Design the upper half of the fork that hangs a tilting camera under a drone. Datum: the middle of the tilt axis; x right as seen from the front, y rearward, z up. The lower half meets it at z = 0.

The belly's flat is at z = 23.5, with a 3 mm peg, 0.8 long, at y = 23. Two 1.7 mm screws go up into the belly at (±6.8, 25), driven from below. The camera has 8 mm trunnions that end at x = ±20.3, and its sides reach x = ±17.7, with 10 mm shoulders round the trunnions out to ±18.4. It sweeps 14.8 mm behind the axis. On the right a 3.4 mm square pin, x = 20.8 to 23.3, must be held fast: the servo turns the camera against it with up to 20 mN m.

A 1.2 mm cable and three thin wires come through the left trunnion and go up; the three wires must come out on the right near the top, with their plug. The cable goes on into the belly through an opening 6.8 wide and 3 long at (0, 17.6). So does a flat flex, 6 wide, from a small camera that sits in the lower half at y = 20.9. The camera weighs 10 g. 100,000 a year, in visible silver.

The fork has to be hollow for the wires and open at the axis to take the trunnions, so it splits there and both halves draw straight. This half is an ABS moulding with 1.1 mm walls, sprayed silver.

A hollow post, about 21 x 17 mm at its foot, rises 23.5 to the belly. Tubes inside it lead the screws up to a 1.6 mm grip at the top, and a 3.2 hole takes the peg. Notches open to the top let the wires and plug out without a slide in the mould.

The drums at the ends are half-bearings with an 8.3 bore. On the right, the split face is cut back by 0.2 and the seat for the square lies 1.68 above the axis, against 1.7 for the pin's face. The drum's screw therefore squeezes the pin before the halves can meet. A 1.4 mm screw closes each drum, and a third holds the halves together at y = 28.1.

CAD program (CadQuery, mm):

```python
"""Yoke top."""

import math
import cadquery as cq

WALL, DRAFT = 1.1, 1.5
CLEAR_D = 1.9
WELL_D = 3.6
TUBE_D = 5.8
PAD_Z = 49.5
LEAD_HOLE = (18.5, 4)
TILT_Y = -15
TILT_Z = 26
TRUNNION_D = 8
PIN_X = (7.6, 20.8, 23.3)
PIN_SQUARE = 3.4
PIN_CLAMP = 0.04
CLAMP_GAP = 0.2
DRUM_D, DRUM_X, CAP_D, CAP_X, CAP_SCREW_X = 16.5, (18.6, 24), 12.5, 28.2, 25.7
YOKE_H, YOKE_Y, POST_W, POST_Y = 5.5, (15.4, 23), 22.4, 33.4
POST_H = PAD_Z - TILT_Z
POST_SCREW, POST_GRIP, YOKE_SCREW_Y, POST_WINDOW = (6.8, 25), 1.6, 28.1, (6.8, 13)
POST_PILOT_Y = 23
POST_PILOT_D = 3
SMALL_BOSS_D = 3.4
SMALL_PILOT_D = 1.1
SMALL_CLEAR_D = 1.6
SMALL_WELL_D = 3
SMALL_GRIP = 2


def tan(degrees):
    return math.tan(math.radians(degrees))


def both(x, y):
    return [(-x, y), (x, y)]


def corners(x, y):
    return [(i * x, j * y) for j in (-1, 1) for i in (-1, 1)]


def placed(shape, places):
    return cq.Workplane("XY").pushPoints(places).eachpoint(lambda place: shape.moved(place))


def post(d, root, tip, draft=0.7, at=((0, 0),)):
    """Round bosses or core pins along z: d across at the tip, drafted toward the root."""
    length = abs(tip - root)
    base, way = cq.Vector(0, 0, root), cq.Vector(0, 0, tip - root)
    if draft:
        pin = cq.Solid.makeCone(d / 2 + length * tan(draft), d / 2, length, base, way)
    else:
        pin = cq.Solid.makeCylinder(d / 2, length, base, way)
    return placed(pin, at)


def outline(w, l, r=0.0, z=0.0):
    """A rectangle at height z, with round corners of radius r."""
    sketch = cq.Sketch().rect(w, l)
    if r:
        sketch = sketch.vertices().fillet(r).reset()
    return sketch.moved(cq.Location(cq.Vector(0, 0, z)))


def block(w, l, root, tip, r=0.0, draft=0.7, at=((0, 0),)):
    """Ribs, pads or pockets along z: w by l at the tip, drafted toward the root."""
    grow = abs(tip - root) * tan(draft)
    body = (
        cq.Workplane("XY")
        .placeSketch(outline(w + 2 * grow, l + 2 * grow, r and r + grow, root), outline(w, l, r, tip))
        .loft(ruled=True)
    )
    return placed(body.val(), at)


def turned(profile):
    """The upper halves of two bodies of revolution about x, left and right: profile is (x, radius)."""
    return (
        cq.Workplane("XY")
        .polyline(profile)
        .close()
        .revolve(180, (0, 0, 0), (1, 0, 0))
        .mirror("YZ", union=True)
    )


def yoke_plan(less):
    """The U of the yoke with the foot of its post, less all round."""
    inner, outer = DRUM_X[0] + 0.3 + less, DRUM_X[1] - 0.3 - less
    near, far, post_x = YOKE_Y[0] + less, YOKE_Y[1] - less, POST_W / 2 - less
    half = [
        (inner - 3, near),
        (inner, near - 3),
        (inner, 3),
        (outer, 3),
        (outer, far - 6 + less / 2),
        (outer - 5 + less / 2, far),
        (post_x, far),
        (post_x, POST_Y - less),
    ]
    return cq.Workplane("XY").polyline(half + [(-x, y) for x, y in half[::-1]]).close()


def yoke_post(less):
    depth, grow = POST_Y - YOKE_Y[0], 2 * (less + 0.7 + POST_H * tan(0.6))
    return block(POST_W - grow, depth - grow, 0, POST_H - less, 2.2 - less, 0.6, at=[(0, YOKE_Y[0] + depth / 2)])


def yoke_half():
    """The hollow U and the drums, above the tilt axis."""
    (inner, outer), r, cap = DRUM_X, DRUM_D / 2, CAP_D / 2
    drums = turned([
        (inner, 0),
        (inner + 0.15, r - 0.3),
        (inner + 0.45, r),
        (outer - 0.5, r),
        (outer - 0.1, r - 0.4),
        (outer, cap),
        (CAP_X - 0.7, cap),
        (CAP_X - 0.15, cap - 0.6),
        (CAP_X, 1),
        (CAP_X, 0),
    ])
    rooms = turned([
        (inner + 1.15, 0),
        (inner + 1.15, 1),
        (inner + 1.3, r - WALL),
        (outer - 1.3, r - WALL),
        (outer - 1.15, 1),
        (outer - 1.15, 0),
    ])
    trunnion = cq.Workplane("YZ").circle((TRUNNION_D + 0.3) / 2).extrude(inner + 2, both=True)
    pin_end = block(
        PIN_X[2] - PIN_X[1] + 0.2, PIN_SQUARE + 0.1, 0, (PIN_SQUARE - PIN_CLAMP) / 2,
        draft=0, at=[((PIN_X[1] + PIN_X[2]) / 2, 0)],
    )
    return (
        yoke_plan(0)
        .extrude(YOKE_H, taper=DRAFT)
        .faces(">Z")
        .edges()
        .chamfer(0.5)
        .union(drums)
        .union(yoke_post(0))
        .cut(yoke_post(WALL))
        .cut(yoke_plan(WALL).extrude(YOKE_H - WALL, taper=DRAFT))
        .cut(rooms)
        .cut(trunnion)
        # the right drum's screw clamps the square end of the tilt pin
        .union(block(2.4, 6, r - 1, 0, at=[(PIN_X[1] + 1.4, 0)]))
        .cut(pin_end)
        .cut(block(2.4, 1.6, 0, 2.6, 0.4, at=corners(CAP_SCREW_X, 3.4)))  # the caps are cored
    )


def post_notches():
    """Open to the top: the window in the post's front, and the way out for the servo's lead and its plug."""
    width, sill = POST_WINDOW
    window = block(width, 5, POST_H + 1, sill, 0, 1.5, at=[(0, YOKE_Y[0] + 1.5)])
    lead = block(4, 3.2, POST_H + 1, POST_H - 6.5, 0, 1.5, at=[(POST_W / 2 - 1, LEAD_HOLE[1] - TILT_Y + 0.6)])
    return window.add(lead)


def clamp_gap():
    """Taken off the split of the right drum and its arm, so that the screw bears on the tilt pin."""
    return block(CAP_X - DRUM_X[0] + 2, DRUM_D + 4, -1, CLAMP_GAP, draft=0, at=[((CAP_X + DRUM_X[0]) / 2, 0)])


yoke = (
    yoke_half()
    .cut(clamp_gap())
    # tubes lead the post's screws up to the belly
    .union(post(TUBE_D + 0.3, POST_H - 0.5, YOKE_H - WALL, 0.55, at=both(*POST_SCREW)))
    .union(post(SMALL_BOSS_D, POST_H - 0.5, 0, 0.55, at=[(0, YOKE_SCREW_Y)]))
    .union(block(1, 2.6, POST_H - 0.5, YOKE_H - WALL, draft=0.55, at=[(0, YOKE_SCREW_Y + 2.6)]))
    .cut(post_notches())
    .cut(post(WELL_D, 0, POST_H - POST_GRIP, 0.55, at=both(*POST_SCREW)))
    .cut(post(SMALL_PILOT_D, -1, 5, 0, at=[(0, YOKE_SCREW_Y)]))
    .cut(post(SMALL_WELL_D, CAP_D, SMALL_GRIP, at=both(CAP_SCREW_X, 0)))
    .cut(post(SMALL_CLEAR_D, -1, SMALL_GRIP + 1, 0, at=both(CAP_SCREW_X, 0)))
    .cut(post(CLEAR_D, POST_H - 3, POST_H + 1, 0, at=both(*POST_SCREW)))
    .cut(post(POST_PILOT_D + 0.2, POST_H - 3, POST_H + 1, 0, at=[(0, POST_PILOT_Y)]))
)

result = yoke
```
